A 200 W servo of 1.3 kg hangs in the base of a robot arm and drives the first joint by a toothed belt; this part holds the servo and sets the belt's tension. With the motor's shaft as datum and x along the belt, the servo has a 60 mm square flange, a 50 mm pilot and four M4 clearance holes on a 70 mm circle, while the base offers four M4 threads at x ±19, y ±39 in a pocket 70 × 94 mm. The driven pulley is 78 mm away, the centre distance must adjust by at least 1 mm each way, the belt pulls with up to 100 N, and all screws are driven from the motor's side. Yearly need: 200.

One flat part can hold the servo and slide with it, so I cut a plate from 4 mm 304 by laser and tap it.

The plate is 64 × 91 mm with 8 mm corner radii. In the 70 × 94 mm pocket that leaves 3 mm each way along the belt, enough for the travel.

Four slots, 4.5 mm wide and 7.5 mm long, lie along the belt. They let the plate move 1.5 mm each way on its M4 screws. At y ±39 the 7 mm screw heads start at 35.5 mm and the motor's body ends at 30 mm, so a key passes beside the motor.

The servo's screws come from its own side, so their four holes are threaded in the plate: 4 mm gives M4 more than five turns. The 50.2 mm hole centres the pilot. Four clamped screws hold 100 N of belt pull by friction.

The model, in CadQuery:

```python
"""J1 motor plate."""

import cadquery as cq

CLEAR = {2.5: 2.9, 3: 3.4, 4: 4.5, 5: 5.5, 6: 6.6, 8: 9, 10: 11}
SERVO_PILOT, SERVO_PCD, SERVO_SCREW = 50, 70, 4
MOTOR_PLATE, PLATE_SCREW, TENSION = 4, 4, 3
J1_POSTS = [(x, y) for x in (-19, 19) for y in (-39, 39)]

plate = (
    cq.Workplane("XY")
    .box(64, 91, MOTOR_PLATE, centered=(True, True, False))
    .edges("|Z")
    .fillet(8)
    .faces(">Z")
    .workplane()
    .hole(SERVO_PILOT + 0.2)
    .faces(">Z")
    .workplane()
    .pushPoints(J1_POSTS)
    .slot2D(TENSION + CLEAR[PLATE_SCREW], CLEAR[PLATE_SCREW])
    .cutThruAll()
    .faces(">Z")
    .workplane()
    .polarArray(SERVO_PCD / 2, 45, 360, 4)
    .hole(SERVO_SCREW)
)

result = plate
```
